This part is the spine that ties the chain-end shaft of a car wash pusher to the shaft whose wheels roll on the track.

From the axis of the 22.2 mm chain-end shaft, the parallel 25.4 mm track shaft lies at 179.4 mm. Both are solid steel; the spine lies between them, centred on their length, and is joined rigidly to each.

Chain plates, 36 to 43 mm apart, rub on its sides at the chain end, and wheels do at the track shaft. The spine also runs through a 50 mm wide slot in the track.

When a car drives over the pusher, the chain-end shaft puts 2,590 N across the spine, square to both shafts, and 6,340 N of pull along it. The track shaft holds the other end. Allow a margin of 1.5 on yield. Expect water, grit and detergent, and a need for 3,000 a year.

Stock flat 38.1 mm wide falls inside the chain plates' range and leaves about 6 mm each side in the slot, so no face needs machining. The gap between the two rounds fixes the length: 179.4 - 11.1 - 12.7 = 155.6 mm.

Thickness comes from bending, which peaks at the track shaft: 2,590 N × 167 mm = 432 N m. At 19.05 mm thick the modulus is 2,304 mm³, so bending gives 187 MPa and the pull adds 9. Against S355's 345 MPa, that is a margin of 1.76, counting no help from the joint. The next flat down, 15.9 mm, would reach about 280 MPa and miss the 1.5.

Both ends are sawn square. Against a round shaft, a square end leaves an open groove above and below the contact line, ready for welding, which coping would remove. The flat is bought with 1.5 mm eased edges. Zinc plating after welding resists the wash water.

The part in build123d (millimetres):

```python
"""Long bar, along Y from its sawn chain end at Y = 0, which lies 11.1 mm from the chain-end shaft's axis."""

from build123d import *

IN = 25.4
BAR_W = 1.5 * IN  # runs in the track's slot, and spaces the wheels
BAR_T = 3 / 4 * IN
LONG_L = 6.125 * IN
LONG_EDGE_R = 1.5
length = LONG_L
edge_radius = LONG_EDGE_R

with BuildPart() as piece:
    with BuildSketch(Plane.XZ):
        RectangleRounded(BAR_W, BAR_T, edge_radius)
    extrude(amount=-length)

result = piece.part
```
